Workers in gloves close a jig clamp many times a shift by a steel bar. The bar's end needs a comfortable handle.
- Bar: 12 × 5 mm, edges rounded to 1 mm, painted. Its last 55 mm are straight, and its end is square.
- Pull: up to 200 N, square to the bar and across its 12 mm width, either way.
- The handle must not slide off in use, but a damaged one should come off without tools other than a knife.
- The bar's end must not be felt through it.
- Shop dust, oil and some spatter.
- It should be easy to see from a few metres.
- 600 a year.

A soft handle that grips the bar by itself needs no screw or glue, and a knife takes it off. I mould it in red TPE; one small mould with two halves and a core for the slot is enough at 600 a year.

The slot is 11.7 × 4.7 mm, 0.3 mm tighter than the bar both ways, so the rubber has to stretch. It is 52 mm deep, nearly all of the straight run, which gives friction over a long length. Beyond it 4 mm of solid material cover the middle of the bar's end. The handle closes in a dome, so only about 1.8 mm are left over the corners of that end. The bar's end must therefore be deburred before it is painted, or its corners could cut into the rubber and be felt.

The outside is 56 mm long. It starts at the mouth as a squarish 16.5 × 10 mm, with about 2.5 mm of wall, and swells to an oval bulb of 23.5 × 16 mm near the end. The bulb fills the palm and stops a gloved hand from slipping off. Each broad face has an oval panel sunk by 0.4 mm.

The model, in CadQuery:

```python
"""Grip."""

from math import cos, pi, radians, sin, sqrt
import cadquery as cq

BAR_W = 12
BAR_T = 5
GRIP_L, GRIP_DEPTH, GRIP_BULB_X = 56, 52, 44
GRIP_MOUTH, GRIP_BULB, GRIP_FULL = (16.5, 10), (23.5, 16), (3.6, 2.3)
GRIP_TIGHT = 0.3
PANEL_X, PANEL_R, PANEL_DEPTH = (14, 46), (5, 6), 0.4


def grip_section(x, inset):
    """The upper half of the grip at x: it swells from a squarish mouth to an oval bulb and closes in a dome."""
    swell = sin(min(x / GRIP_BULB_X, 1) * pi / 2) * 0.4 + min(x / GRIP_BULB_X, 1) * 0.6
    dome = sqrt(1 - (max(x - GRIP_BULB_X, 0) / (GRIP_L + 0.3 - GRIP_BULB_X)) ** 2)
    w, h = ((a + (b - a) * swell) * dome / 2 for a, b in zip(GRIP_MOUTH, GRIP_BULB))
    power = GRIP_FULL[1] + (GRIP_FULL[0] - GRIP_FULL[1]) * max(1 - x / GRIP_BULB_X, 0) ** 2
    turns = [radians(15 * k) for k in range(13)]
    spread = [(abs(cos(t)) ** power + abs(sin(t)) ** power) ** (-1 / power) for t in turns]
    points = [cq.Vector(x, w * r * cos(t), (h - inset) * r * round(sin(t), 9)) for t, r in zip(turns, spread)]
    rise = h * radians(15)
    tangents = [cq.Vector(0, -0.03 * rise, rise), cq.Vector(0, -0.03 * rise, -rise)]
    arch = cq.Edge.makeSpline(points, tangents=tangents, parameters=list(range(13)), scale=False)
    return cq.Wire.assembleEdges([arch, cq.Edge.makeLine(points[-1], points[0])])


def panel_blank():
    """A prism with the outline that a belt takes round the panel's two end circles."""
    (x1, x2), (r1, r2) = PANEL_X, PANEL_R
    s = (r2 - r1) / (x2 - x1)
    c = sqrt(1 - s**2)
    return (
        cq.Workplane("XY", origin=(0, 0, 2))
        .moveTo(x1 - r1 * s, -r1 * c)
        .lineTo(x2 - r2 * s, -r2 * c)
        .threePointArc((x2 + r2, 0), (x2 - r2 * s, r2 * c))
        .lineTo(x1 - r1 * s, r1 * c)
        .threePointArc((x1 - r1, 0), (x1 - r1 * s, -r1 * c))
        .close()
        .extrude(GRIP_BULB[1])
    )


def grip_half():
    """The solid upper half, with its sunk panel."""
    dome = GRIP_L - GRIP_BULB_X
    stations = [GRIP_BULB_X * k / 9 for k in range(9)] + [GRIP_BULB_X + dome * sin(radians(a)) for a in range(0, 91, 15)]
    core = cq.Solid.makeLoft([grip_section(x, PANEL_DEPTH) for x in stations[:-1]])
    panel = panel_blank().cut(cq.Workplane(obj=core))
    half = cq.Solid.makeLoft([grip_section(x, 0) for x in stations])
    return cq.Workplane(obj=half).cut(panel)


def grip_slot():
    return cq.Workplane("XY").box(GRIP_DEPTH, BAR_W - GRIP_TIGHT, BAR_T - GRIP_TIGHT, centered=(False, True, True))


half = grip_half()
grip = half.union(half.mirror("XY")).cut(grip_slot())

result = grip
```
